Six of these link the lower and upper yokes of a choke, one on the front and one on the back of each limb, held at both ends by M8 bolts in 9.8 mm tubes whose centres are 145 mm apart. Each lies flat on a 45 mm deep core inside a bobbin bore 41 mm wide and 52 mm deep, runs past air gaps in a limb that carries 1.5 mWb, and is clamped with 6 kN at each bolt. The core extends 20 mm beyond the lower bolt and 18 mm beyond the upper; the bar may have to lift the whole 16 kg choke, and the yearly need is 12,000.

Magnetism settles the material. A pair of 40 x 3 mm mild steel bars could lead 240 mm² x 1.5 T = 0.36 mWb past the gaps, a quarter of the limb's flux. Austenitic 304 does not.

Two 3 mm bars and the core make 51 mm, leaving 1 mm in the bore. Strength is ample: 160 N on the 88 mm² beside a hole is under 2 MPa, even on one bar alone.

At 12,000 a year it is stamped from strip slit to the 40 mm width, pierced and cropped, with only the hole slugs as scrap. The 10.5 mm holes clear the tubes, and 12 mm beyond each centre leaves 6.75 mm of metal at the ends, over twice the thickness.

CAD program (FreeCAD, mm):

```python
"""Tie bar. Austenitic steel, so that it carries no flux past the gap."""

import FreeCAD as App
import Part
from FreeCAD import Vector

LIMB = 40
YOKE = 38
LIMB_H, BLOCK_H = 53.5, 50
GAP, YOKE_GAP = 1.5, 2  # 0.65 mH in the outer phases, 0.66 in the middle; 0.9 T at rated current
CORE_Z = 2  # clear of the mounting plate
WINDOW_Z = CORE_Z + YOKE
GAP_Z = WINDOW_Z + LIMB_H
LIMB_TOP = GAP_Z + GAP + BLOCK_H
YOKE_Z = LIMB_TOP + YOKE_GAP
BOLT_HOLE, BOLT_UP = 10.5, 20  # above each yoke's lower edge
LOW_Z, HIGH_Z = CORE_Z + BOLT_UP, YOKE_Z + BOLT_UP
TIE_T, TIE_END = 3, 12
TIE_SPAN = HIGH_Z - LOW_Z
TIE_L = TIE_SPAN + 2 * TIE_END

bar = Part.makeBox(LIMB, TIE_L, TIE_T, Vector(-LIMB / 2, -TIE_L / 2, 0))
for y in (-TIE_SPAN / 2, TIE_SPAN / 2):
    bar = bar.cut(Part.makeCylinder(BOLT_HOLE / 2, TIE_T + 2, Vector(0, y, -1)))

result = bar
Part.show(result)
```
